- Carries two steel fork tines at the front of a toy robot's lifting arm.
- Datum: the robot's middle, 13 mm above the floor with the fork down; x across, z up.
- In front: the tines' legs, 10 mm wide, held by M3 screws at x = ±6, z = 0 and 12.
- Behind: the arm's 12 mm square post, held by M3 screws at x = 0, z = 30 and 42.
- Behind, below the post: the robot's fixed stop strip, from z = 1 to 13, 2.5 mm from the plate. The tines' lower nuts meet it after 0.5 mm, and it takes the push.
- The building system it belongs to has 3 mm plates and 3.6 mm holes on a 12 mm grid and in the middles of its squares.
- Room: 37 mm across, between the ends of the front axles; it must clear the floor.
- Load: 5 N straight back on the tines, 6.5 mm below the datum, when the robot pushes.
- 10,000 a year; children fit and remove it.

The tines' screws fall on a 12 mm grid and the arm's on the middles of its squares. A plate of 2 × 5 grid holes with four middle holes takes both. At 23.8 × 59.8 mm it passes between the axle ends and stays 7 mm above the floor.

Unlike a plate that only covers or spaces, this one bends whenever the fork pushes. It is therefore left solid between its holes, with no pockets. At the row of two holes just below the arm's screws the lever is 30.5 mm, so 5 N gives 153 N mm at most, as if the stop strip took nothing. The section there is 16.6 mm wide and 2.6 mm thick, which makes about 8 MPa, low for ABS.

The flat face goes against the tines. On the other face each hole has a hexagon recess, 0.4 mm deep, where the tines' nuts sit. With 1° of draft on its edges, straight holes less than 3 mm deep and no undercuts, the plate comes out of a plain two-part mould.

The model, in CadQuery:

```python
"""Upright. Drawn lying on its flat front face, whose middle is the origin, 24 mm above the brief's datum: x points up the robot, y across it and z to its rear."""

import math
import cadquery as cq

PITCH = 12
HOLE = 3.6  # passes an M3 screw
PLATE = 3
EDGE_PLAY = 0.2  # pieces are this much under their grid size
RECESS, RECESS_DEPTH, RECESS_SLOPE = 7.4, 0.4, 35  # hexagon round each hole, across flats
DRAFT = 1


def lean(height, draft=DRAFT):
    return abs(height) * math.tan(math.radians(draft))


def grid_points(nx, ny):
    """Points of a centred grid, PITCH apart."""
    return [
        ((i - (nx - 1) / 2) * PITCH, (j - (ny - 1) / 2) * PITCH)
        for i in range(nx)
        for j in range(ny)
    ]


def over_corners(flats):
    """Size over the corners of a hexagon, from its size across flats."""
    return flats / math.cos(math.radians(30))


across = 2
along = 5

outline = (
    cq.Sketch()
    .rect(along * PITCH - EDGE_PLAY, across * PITCH - EDGE_PLAY)
    .vertices()
    .fillet(1)
)
plate = cq.Workplane("XY").placeSketch(outline).extrude(PLATE, taper=DRAFT)

grid = grid_points(along, across) + grid_points(along - 1, across - 1)

recess = (
    cq.Workplane("XY", origin=(0, 0, PLATE - RECESS_DEPTH))
    .polygon(6, over_corners(RECESS - 2 * lean(RECESS_DEPTH, RECESS_SLOPE)))
    .workplane(offset=RECESS_DEPTH)
    .polygon(6, over_corners(RECESS))
    .loft(ruled=True)
    .val()
)
recesses = cq.Workplane("XY").pushPoints(grid).eachpoint(lambda loc: recess.moved(loc))
holes = cq.Workplane("XY").pushPoints(grid).circle(HOLE / 2).extrude(PLATE)

result = plate.cut(recesses).cut(holes)
```
